Please design the holder for the wrist's outer bearing on a robot forearm. It must go in from outside after the wrist is in place.

The datum is the milled face of the forearm's cheek, positive outward. The cheek has a 48 mm H7 bore through 6 mm of wall, an O-ring in its face just outside that bore, four M3 threads right through the wall on a 57 mm circle, and a round recess 64.6 mm across in which your part must fit. The ball bearing is 30 × 42 × 7 mm and must lie from −1 to +6 mm. On its inner side goes a lip seal, 30 × 37 × 4 mm. The wrist's screw heads sweep past at −6.3 mm. A flat steel ring, held by the same four screws, lies on the outer side and has to clamp the bearing's outer ring.

The radial load reaches 300 N, the wrist swings ±120°, and the joint must keep out water jets. We make 1,000 arms a year.

Pilot, seal bore and bearing seat all have to share one axis, which makes this a turned part. The load is light, so 6061-T6 will do. It stays bare, since only its inner end meets the coolant.

The pilot is 47.98 mm and reaches 5.5 mm into the cheek. That holds the whole lip seal and still leaves 0.8 mm to the passing screw heads. The 64 mm flange covers the O-ring and takes the four screws. Their threads run through to the wet side, outside the O-ring, so the screws go in with liquid thread lock all round, which seals them too.

The bearing seat is bored to 41.99 mm, slightly under the ring, so the outer ring is pressed in. Aluminium grows more than steel, and some 20 K of warming takes up that 0.01 mm, so in a warm joint only the cap's clamping keeps the ring from creeping. It starts 1 mm below the cheek's face, on a shoulder 1.5 mm wide that touches only the outer ring.

The flange is 5.8 mm thick where the bearing ends at 6 mm, and the seat is 6.8 mm deep from its shoulder, +0/−0.05 mm. A standard bearing may be up to 0.12 mm narrower than 7 mm; in a flange of 5.9 mm its ring would lie 0.02 mm below the face and not be clamped. At 5.8 mm every ring stands 0.08 to 0.25 mm proud, and the steel cap clamps the bearing before it touches the flange.

The model, in FreeCAD:

```python
"""Bearing housing."""

import math

import FreeCAD as App
import Part
from FreeCAD import Vector


def polar(r, angle):
    return r * math.cos(math.radians(angle)), r * math.sin(math.radians(angle))


Z = Vector(0, 0, 1)
PLAY = 0.02
PRESS = 0.01  # how far the bearing's seat is bored under the ring, across
CHEEK_FLOOR = 38
BEARING_HOUSING = (64, 5.8, 48, 57)  # flange, thick, pilot, screw circle; the seat, 6.8 +0/-0.05 deep, leaves even the narrowest bearing proud
BEARING, BEARING_FACE, LIP_SEAL = (30, 42, 7), 37, (37, 4)  # 6806


def ring(circle, count, start=0):
    return [polar(circle / 2, start + 360 * k / count) for k in range(count)]


def section(points):
    """Half the section (r, z) of a turned piece, anticlockwise."""
    corners = [Vector(r, 0, z) for r, z in points]
    return Part.Face(Part.makePolygon(corners + corners[:1]))


CLEAR = {3: 3.4, 4: 4.5, 5: 5.5, 6: 6.6, 8: 9}


def bearing_housing_shape():
    """On the cheek's face, z outward: the lip seal toward the wrist, the bearing behind it."""
    flange, top, pilot = BEARING_HOUSING[0] / 2, BEARING_HOUSING[1], (BEARING_HOUSING[2] - PLAY) / 2
    floor, seal, seat = BEARING_FACE - CHEEK_FLOOR, LIP_SEAL[0] / 2, (BEARING[1] - PRESS) / 2
    low = floor - LIP_SEAL[1] - 0.5
    outside = [(pilot - 0.5, low), (pilot, low + 0.5), (pilot, 0), (flange, 0), (flange, top - 0.3), (flange - 0.3, top)]
    inside = [(seal + 0.5, low), (seal, low + 0.5), (seal, floor - 0.5), (seat - 1.5, floor - 0.5), (seat - 1.5, floor), (seat, floor), (seat, top - 0.5), (seat + 0.5, top)]
    return outside, inside


outside, inside = bearing_housing_shape()
piece = section(outside + inside[::-1]).revolve(Vector(0, 0, 0), Z, 360)

screws = [Part.makeCylinder(CLEAR[3] / 2, BEARING_HOUSING[1] + 2, Vector(x, y, -1)) for x, y in ring(BEARING_HOUSING[3], 4, 45)]

result = piece.cut(screws)
Part.show(result)
```
